Throwing the tips off a twelve-channel pipette takes a thumb push of up to 30 N over 6.4 mm straight down, and 80 N if something jams; the button under that thumb is needed 3,000 times a year and is wiped with 70% ethanol. It drives a flat bar inside the handle, whose front face has a pocket 5.2 mm square and 0.6 mm deep with a 2.5 mm hole through its middle. Measured from the pocket's centre with the bar at rest, a slot 5.6 mm wide in the handle's front reaches 2.7 mm up and 9.1 mm down; it opens in a flat track 4.8 mm ahead of the bar's face, and the track begins to rise 6 mm above the centre.

A thumb pushing down needs a ledge, so the button stands 8.6 mm out from the track, with a top that slopes down toward a rounded nose. It is 19 mm wide at the top and narrows to 16 at the foot. At rest it covers the whole slot.

The push reaches the bar through a stem 5 mm square, which seats in the pocket and so cannot turn. A 2.2 mm screw from behind holds it. The thumb presses up to 14 mm ahead of the stem's seat. In a jam the stem therefore sees at most 80 x 14 / 20.6 = 54 MPa, and acetal yields at about 65. The button's back runs 0.2 mm off the track and rests on it when the button tilts, which takes some of that bending away.

The body is moulded in acetal, which slides on the track without grease. It is hollow, with 1.4 mm walls, because a solid block would sink.

The part in build123d (millimetres):

```python
"""Ejector button, drawn at rest where it sits on the pipette: z is up and the front looks toward -y.
The centre of the bar's pocket is at x = 0, z = 200.5, and the bar's front face at y = -14.6."""

from math import radians, tan
from build123d import *

ADD, CUT, KEEP = Mode.ADD, Mode.SUBTRACT, Mode.INTERSECT
RIB_DRAFT = 0.6
PLAY = 0.2
PILOT = 1.8
TRACK_Y = -19.4
BUTTON_W, BUTTON_FOOT_W, BUTTON_Z, BUTTON_TOP, BUTTON_NOSE = 19, 16, 190.5, 206, (-28.5, 200.5)
STEM_W = 5
STEM_Z = 200.5
PUSH_BAR_T = 2.8
PUSH_BAR_Y = -11.8
POCKET = 0.6


def lean(length, angle=RIB_DRAFT):
    return abs(length) * tan(radians(angle))


def at_y(y):
    """A sketch plane with x to the right and z up; it extrudes toward the front."""
    return Plane.XZ.offset(-y)


def rib(width, z0, z1, y0, y1, x=0, mode=ADD, draft=RIB_DRAFT):
    """A drafted block along y that has its sizes at y0."""
    with BuildSketch(at_y(y0)) as section:
        with Locations((x, (z0 + z1) / 2)):
            Rectangle(width, z1 - z0)
    extrude(section.sketch, y0 - y1, taper=draft, mode=mode)


def pegs(places, d, tip, root, mode=ADD, draft=RIB_DRAFT):
    """Drafted bosses or holes along y at each (x, z), d across at the tip."""
    planes = [Plane((x, tip, z), z_dir=(0, root - tip, 0)) for x, z in places]
    add([Solid.make_cone(d / 2, d / 2 + lean(root - tip, draft), abs(root - tip), p) for p in planes], mode=mode)


def button_body(inset=0):
    back, height = TRACK_Y - PLAY, BUTTON_TOP - BUTTON_Z
    with BuildPart() as body:
        with BuildSketch(at_y(back)) as front:
            Polygon((BUTTON_FOOT_W / 2, BUTTON_Z), (BUTTON_W / 2, BUTTON_TOP), (-BUTTON_W / 2, BUTTON_TOP), (-BUTTON_FOOT_W / 2, BUTTON_Z), align=None)
            fillet(front.vertices(), 2.4)
            if inset:
                offset(amount=-inset)
        extrude(amount=12, taper=2)
        with BuildSketch(Plane.YZ) as side:
            Polygon((back + 4, BUTTON_Z - 4), (back + 4, BUTTON_TOP + 4), (back + 1, BUTTON_TOP + 3), BUTTON_NOSE, (back - 1, BUTTON_Z - height / 4), align=None)
            fillet(side.vertices().sort_by(Axis.X)[0], 2)
            if inset:
                offset(amount=-inset)
        extrude(amount=BUTTON_W, both=True, mode=KEEP)
    return body.part


foot = PUSH_BAR_Y - PUSH_BAR_T + POCKET
with BuildPart() as stem:
    rib(STEM_W, STEM_Z - STEM_W / 2, STEM_Z + STEM_W / 2, foot, BUTTON_NOSE[0], draft=-RIB_DRAFT)
with BuildPart() as button:
    add(button_body())
    add(button_body(1.4) - stem.part, mode=CUT)
    add(split(stem.part, at_y(TRACK_Y - 1), keep=Keep.BOTTOM, mode=Mode.PRIVATE))
    pegs([(0, STEM_Z)], PILOT - lean(2 * (TRACK_Y - 6.5 - foot)), TRACK_Y - 6.5, foot, CUT)

result = button.part
```
